A gripper's slideway must be closed against dust, chips and oil mist while two fingers move through its cover. Datum: the lower flank of the groove round the gripper's head, on its centre; z up.

- Head: 38 × 23.6 mm; groove 1.4 high and 0.8 deep.
- Fingers: 5 × 8 mm, centred at x ±9.95 closed and ±12.95 open, plus 0.2 overtravel. Each has a groove at z 14.2 to 15.4, with a root of 3.4 × 6.4.
- Inside, a fixed block of 38 × 23.6 reaches z 10.8. The slides' tops are at z 11.2; open, they reach x ±19.5.
- The cover stays within 50 × 33 mm and below z 18.
- It may hold each open finger back with 3.5 N at most.
- A rod displaces 0.17 cm³ into the closed room at each stroke.
- 180 cycles a minute; 5,000 covers a year. It must come off for service.

Chloroprene resists oil and flexes, and at 50 Shore A it stays soft enough for the fingers. The boot is compression moulded over a core and stripped off it by stretching.

Moving fingers need slack. Two folds beside each finger run over the top and down both broad sides, each pair closing to a V below. They are 2.5 mm wide with a 0.8 mm wall; most of the rest is 0.9. I estimate 3 N of pull per open finger, still to be tested. The thin walls also take up the displaced air.

It is moulded for closed fingers, 43.2 × 29.6 mm, with dished ends that the opening fingers push out. A mould of two halves that part at the middle of each end could not open: the ends are dished up to 1.4 mm there, so the halves would hook behind the corners and the core. Each end therefore has a mould part of its own, which draws out along x before the halves part along y. The seam, 0.1 mm proud, runs round the boot at x ±18.6, between the outer folds and the corners, and along the middle of the crown from one end part to the other.

The bead is 1.6 mm high for a 1.4 mm groove, and the lips 1.4 mm for 1.2, so the flanks squeeze them. The lips are also 0.5 mm tight a side, to stay on a moving finger. Thicker collars back them.

The part in CadQuery (millimetres):

```python
"""Boot, measured from its rim, which lies 2.7 mm below the brief's datum.

BEAD_Z, LIP_Z and BOOT_Z count from the gripper's rear face, 36.2 mm below that datum.
"""

import cadquery as cq
from math import hypot, sqrt

STROKE = 3  # rated, of the piston and of each finger
CLOSED_GAP = 14.9
EDGE = 0.2  # corner radius of the room where it fits round the head
BODY_T = 23.6
HEAD_W = 38
BEAD_Z, BEAD_H, BEAD_DEPTH, BEAD_R = 36.2, 1.4, 0.8, 1.5  # groove round the head
PIVOT_X = 10
FINGER_X = PIVOT_X - STROKE / 2
STEM_T, STEM_W, STEM_R = 5, 8, 0.4
STEM_X = (CLOSED_GAP + STEM_T) / 2 - FINGER_X
LIP_Z = 50.4
LIP_H = 1.2
LIP_DEPTH = 0.8
LIP_CORNER = 1.5  # of the groove's root in plan, so that the stretched lip presses all round
BOOT_Z = 33.5
BOOT_L, BOOT_W, SKIRT_L, SKIRT_W = 43.2, 29.6, 40, 26
BOOT_R, SHOULDER_R, STEP_R, RIM_R = 1.2, 0.7, 1, 0.4
SKIRT_H, FLARE_H, SHOULDER_H, CROWN_H = 3.7, 7.4, 15.5, 18.8
END_LEAN, END_DISH = 0.4, (0.9, 1.7)  # the ends lean in, and are dished: at the flare, at the crown
END_DROOP, MIDDLE_DIP = 1.9, 0.4  # the fingers hold the crown up; it sinks beyond and between them
ARCH_X = [k * (BOOT_L + 1) / 8 for k in range(-4, 5)]  # sections of the arched top
BOOT_WALL, FOLD_WALL = 0.9, 0.8  # the folds as thin as the mould fills
BEAD_STRETCH, LIP_STRETCH = 0.2, 0.5  # bead and lips are moulded this much tight a side
FOLD_X = [(4.7, 4.7), (16.8, 16.4)]  # inner and outer fold: at the shoulder, at the crown
FOLD_TIP_X = 10.8
FOLD_W, FOLD_FLOOR, FOLD_LIP, FOLD_TIP_W = 2.5, 1.1, 0.5, 1
FOLD_DEPTH = [(0.9, 1.7, 3.5), (0.9, 1.5, 2.9)]  # inner and outer fold: at the tip, the shoulder and the crown
SEAM_X, SEAM_W, SEAM_H = 18.6, 0.25, 0.1  # the parting's fine ridge, round the boot between outer folds and corners, and along the crown; the mould's end parts draw out along x
COLLAR_X, COLLAR_L, COLLAR_W = 10.6, 10, 10.4  # thicker rubber round each finger
SQUEEZE = 0.1  # of bead and lips by each flank of their grooves
SIDES = (1, -1)


def boot_plan(z, length, width, dish, radius):
    """The boot's outline at one height: straight sides, dished ends."""
    x, y = length / 2, width / 2
    plan = cq.Workplane("XY", origin=(0, 0, z)).moveTo(-x, -y).lineTo(x, -y)
    if dish:
        plan = plan.threePointArc((x - dish, 0), (x, y)).lineTo(-x, y).threePointArc((dish - x, 0), (-x, -y))
    else:
        plan = plan.lineTo(x, y).lineTo(-x, y)
    outline = plan.close().val()
    return outline.fillet2D(radius, outline.Vertices())


def crown_height(x):
    return CROWN_H - END_DROOP * (2 * x / BOOT_L) ** 4 - MIDDLE_DIP * max(0, 1 - (x / FOLD_TIP_X) ** 2) ** 2


def arch_radius(x):
    rise = crown_height(x) - SHOULDER_H
    return ((BOOT_W / 2) ** 2 + rise ** 2) / (2 * rise)


def arch(x, inset):
    """The section under the boot's top at x."""
    radius, half = arch_radius(x) - inset, BOOT_W / 2 + 1
    top = crown_height(x) - inset
    eaves = top - radius + sqrt(radius ** 2 - half ** 2)
    return (
        cq.Workplane("YZ", origin=(x, 0, 0))
        .moveTo(-half, eaves)
        .threePointArc((0, top), (half, eaves))
        .lineTo(half, -2)
        .lineTo(-half, -2)
        .close()
        .val()
    )


def arched(rows, inset):
    """A loft through plans, topped by the boot's arch."""
    plans, arches = [boot_plan(*row) for row in rows], [arch(x, inset) for x in ARCH_X]
    return cq.Workplane(obj=cq.Solid.makeLoft(plans, True)).intersect(cq.Workplane(obj=cq.Solid.makeLoft(arches)))


def fold_section(at, across, inward, width, depth, wall, slant):
    """A fold's V with rounded lips and floor; with wall, the ridge that it makes inside the boot."""
    size = width / FOLD_W
    floor, lip = FOLD_FLOOR / 2 * size, FOLD_LIP * size
    flank = (width / 2 - floor) / depth
    if wall:
        half = [(width / 2 + slant * wall * hypot(1, flank), 0), (floor + slant * wall * (hypot(1, flank) - flank), depth + wall)]
        rounds = [(floor + 0.8 * wall, (1, 2))]
    else:
        half = [(width / 2 + 1.3 * lip, -0.8 * lip), (width / 2 - flank * lip * 0.7, lip * 0.7), (floor, depth)]
        rounds = [(2 * lip, (1, 4)), (floor, (2, 3))]
    corners = [cq.Vector(at) + cq.Vector(across) * u + cq.Vector(inward) * v
               for u, v in half + [(-u, v) for u, v in reversed(half)]]
    section = cq.Face.makeFromWires(cq.Wire.makePolygon(corners, close=True))
    for radius, places in rounds:
        vertices = [min(section.Vertices(), key=lambda v: (v.Center() - corners[k]).Length) for k in places]
        section = section.fillet2D(radius, vertices)
    return section.outerWire()


def fold(places, depths, wall):
    """One fold: up the front from the tip of its V, over the arch and down the back."""
    shoulder_x, crown_x = places
    slope = BOOT_W / 2 / arch_radius(shoulder_x)
    mitre = sqrt((1 - slope) / (1 + slope))
    slant = hypot(1, (shoulder_x - FOLD_TIP_X) / (SHOULDER_H - FLARE_H))
    top, fall = crown_height(crown_x), crown_height(crown_x + 0.5) - crown_height(crown_x - 0.5)
    tip_depth, shoulder_depth, crown_depth = depths

    def on_arch(t):
        """t runs from -1 at the front shoulder to 1 at the back one."""
        blend = lambda at_crown, at_shoulder: at_crown + (at_shoulder - at_crown) * t * t
        return fold_section((blend(crown_x, shoulder_x), t * BOOT_W / 2, blend(top, SHOULDER_H)), (1, 0, blend(fall, 0)), (0, -t, -blend(1, mitre)),
                            FOLD_W, blend(crown_depth, shoulder_depth), wall, blend(1, slant))

    faces = []
    for side in SIDES:
        tip_at = (FOLD_TIP_X + (shoulder_x - FOLD_TIP_X) / 30, side * BOOT_W / 2, FLARE_H - 1.3 * wall)
        tip = fold_section(tip_at, (1, 0, 0), (0, -side, 0.8), FOLD_TIP_W, tip_depth, wall, slant)
        runs = cq.Solid.makeLoft([tip, on_arch(side)], True), cq.Solid.makeLoft([on_arch(side * t) for t in (1, 0.5, 0)])
        faces += [cq.Face.makeFromWires(tip), *[face for run in runs for face in run.Faces() if face.geomType() != "PLANE"]]
    return cq.Solid.makeSolid(cq.Shell.makeShell(faces)).fix()


def folds(wall=0.0):
    right = [fold(places, depths, wall) for places, depths in zip(FOLD_X, FOLD_DEPTH)]
    return right + [f.mirror("YZ") for f in right]


def end_seam(x):
    """The boot's section where an end part of the mould meets the halves, grown by the height of the seam."""
    side = [(SKIRT_W / 2 + SEAM_H, 2 * RIM_R), (SKIRT_W / 2 + SEAM_H, SKIRT_H),
            (BOOT_W / 2 + SEAM_H, FLARE_H), (BOOT_W / 2 + SEAM_H, SHOULDER_H + SEAM_H)]
    corners = [(-y, z) for y, z in reversed(side)] + side
    outline = cq.Workplane("YZ", origin=(x - SEAM_W / 2, 0, 0)).moveTo(*corners[0])
    for corner in corners[1:]:
        outline = outline.lineTo(*corner)
    return (
        outline.threePointArc((0, crown_height(x) + SEAM_H), corners[0])
        .close()
        .extrude(SEAM_W)
        .edges("|X")
        .edges(">Z")
        .fillet(SHOULDER_R + SEAM_H)
    )


def crown_seam():
    """The boot's middle section, grown likewise; it ends within the end seams."""
    crown = [(x, crown_height(x) + SEAM_H) for x in ARCH_X]
    middle = cq.Workplane("XY", origin=(0, 0, 2 * RIM_R)).box(
        2 * (SEAM_X + SEAM_W / 4), 1, CROWN_H + 1, centered=(True, True, False))
    return (
        cq.Workplane("XZ", origin=(0, SEAM_W / 2, 0))
        .spline(crown)
        .lineTo(ARCH_X[-1], 0)
        .lineTo(ARCH_X[0], 0)
        .close()
        .extrude(SEAM_W)
        .intersect(middle)
    )


def boot_skin():
    """The boot's outer form, solid."""
    rows = [(0, SKIRT_L, SKIRT_W, 0, BOOT_R), (SKIRT_H, SKIRT_L, SKIRT_W, 0, BOOT_R), (FLARE_H, BOOT_L, BOOT_W, END_DISH[0], BOOT_R),
            (CROWN_H + 1, BOOT_L - 2 * END_LEAN, BOOT_W, END_DISH[1], BOOT_R)]
    skin = arched(rows, 0).faces(">Z").edges().fillet(SHOULDER_R)
    for z, radius in ((FLARE_H, STEP_R), (SKIRT_H, STEP_R), (0, RIM_R)):
        level = cq.selectors.BoxSelector((-BOOT_L, -BOOT_W, z - 0.05), (BOOT_L, BOOT_W, z + 0.05), boundingbox=True)
        skin = skin.edges(level).fillet(radius)
    for seam in [crown_seam(), *[end_seam(side * SEAM_X) for side in SIDES]]:
        skin = skin.union(seam)
    for groove in folds():
        skin = skin.cut(cq.Workplane(obj=groove))
    return skin


def rounded_block(x, z, length, width, height, radius):
    """A block standing at height z, with rounded upright edges."""
    return (
        cq.Workplane("XY", origin=(x, 0, z))
        .box(length, width, height, centered=(True, True, False))
        .edges("|Z")
        .fillet(radius)
    )


def boot_room():
    """The room inside the boot, with the fingers' openings: the shape of the mould's core."""
    bead, lip, w = BEAD_Z - BOOT_Z, LIP_Z - BOOT_Z, 2 * BOOT_WALL
    room = arched([(-1, HEAD_W, BODY_T, 0, EDGE), (bead + BEAD_H + 0.2, HEAD_W, BODY_T, 0, EDGE),
                   (FLARE_H + 0.4, BOOT_L - w, BOOT_W - w, END_DISH[0], 0.4),
                   (CROWN_H + 1, BOOT_L - 2 * END_LEAN - w, BOOT_W - w, END_DISH[1], 0.4)], BOOT_WALL)
    for ridge in folds(FOLD_WALL):
        room = room.cut(cq.Workplane(obj=ridge))
    # Bead
    bead_h = BEAD_H + 2 * SQUEEZE
    ring = (
        cq.Workplane("XY", origin=(0, 0, bead - SQUEEZE))
        .box(BOOT_L, BOOT_W, bead_h, centered=(True, True, False))
        .cut(rounded_block(0, bead - SQUEEZE, HEAD_W - 2 * (BEAD_DEPTH + BEAD_STRETCH),
                           BODY_T - 2 * (BEAD_DEPTH + BEAD_STRETCH), bead_h, BEAD_R))
    )
    room = room.cut(ring)
    # Collars, lips and openings
    for side in SIDES:
        collar = cq.Workplane("XY", origin=(side * COLLAR_X, 0, lip - SQUEEZE)).box(
            COLLAR_L, COLLAR_W, CROWN_H, centered=(True, True, False))
        room = room.cut(collar)
    for side in SIDES:
        stem = side * (FINGER_X + STEM_X)
        room = room.union(rounded_block(stem, lip - SQUEEZE, STEM_T - 2 * (LIP_DEPTH + LIP_STRETCH),
                                        STEM_W - 2 * (LIP_DEPTH + LIP_STRETCH), LIP_H + 2 * SQUEEZE, LIP_CORNER - LIP_STRETCH))
        room = room.union(rounded_block(stem, lip + LIP_H + SQUEEZE, STEM_T, STEM_W, CROWN_H - lip, STEM_R))
    return room


skin, room = boot_skin(), boot_room()
result = skin.cut(room)
```
